Two battery packs lie side by side on a drone's deck, strapped down. One stop at each end keeps them from creeping lengthwise and from closing the gap between them.

- Each pack is 95 mm wide and weighs 3.5 kg. The gap between them is 3 mm.
- They rest on a 2 mm foam pad; their ends stand 5 mm from the line of the stop's screws.
- The deck is 1.5 mm thick, with two 3.4 mm holes, 90 mm apart and centred on the gap. Screws are 2.9 mm thread-forming, 9.5 mm long, driven from below.
- Lengthwise load: 7 kg at 1 g, or 69 N, in a landing with drift.
- The packs are lifted in from above and changed several times a day; nothing may cut their wrapping.
- Eighty a year.

The load is small, so the stop can be a light printed bar. PA12 is tough, kind to the packs' wrapping, and takes thread-forming screws without inserts.

The bar is 9 x 110 mm and bears on the ends of both packs, with 0.5 mm of play so that they drop in easily. It stands 14 mm high. The pad takes up 2 mm of that, and a chamfer on top, which guides the packs down, another 1.5 mm. That leaves 10.5 mm to catch each pack's end.

A fin 2.6 mm thick reaches 20 mm out from the bar, between the packs, and holds the gap open. Square edges, with only 0.2 mm to each pack, could cut the wrapping at every change, so the fin's free edges are rounded by 1 mm. It stops 2 mm below the bar's top, so that the rounding runs into the bar's upright side, under the chamfer.

The middle is hollowed from below, 11 mm deep, leaving 2 mm walls and a 3 mm roof. If it were hollowed from above, the chamfer would thin the walls to a rim of 0.5 mm, 78 mm long, just where the packs come down, and that could cut their wrapping. The ends stay solid round the 2.3 mm pilot holes, which are 9.5 mm deep and open downward to the deck.

The part in CadQuery (millimetres):

```python
"""Battery stop."""

import cadquery as cq

PILOT_D, PILOT_DEPTH = 2.3, 9.5  # for 2.9 mm thread-forming screws
PACK_GAP = 3
PAD_T = 2
STOP_L, STOP_W, STOP_H, STOP_PITCH = 110, 9, 14, 90

stop = (
    cq.Workplane("XY")
    .rect(STOP_W, STOP_L)
    .extrude(STOP_H)
    .edges("|Z")
    .fillet(3)
    .faces(">Z")
    .edges()
    .chamfer(1.5)
)

# stands between the packs, rounded to spare their wrapping
fin = (
    cq.Workplane("XY")
    .box(22, PACK_GAP - 0.4, STOP_H - PAD_T - 2.5, centered=(False, True, False))
    .translate((2 - STOP_W / 2 - 22, 0, PAD_T + 0.5))
    .edges("not >X")  # all but the four at its root, inside the bar
    .fillet(1)
)

stop = (
    stop.union(fin)
    .copyWorkplane(cq.Workplane("XY"))
    .rect(STOP_W - 4, STOP_PITCH - 12)
    .cutBlind(STOP_H - 3)  # opens downward, so that the chamfer leaves no thin rim
    .copyWorkplane(cq.Workplane("XY"))
    .rarray(1, STOP_PITCH, 1, 2)
    .circle(PILOT_D / 2)
    .cutBlind(PILOT_DEPTH)
)

result = stop
```
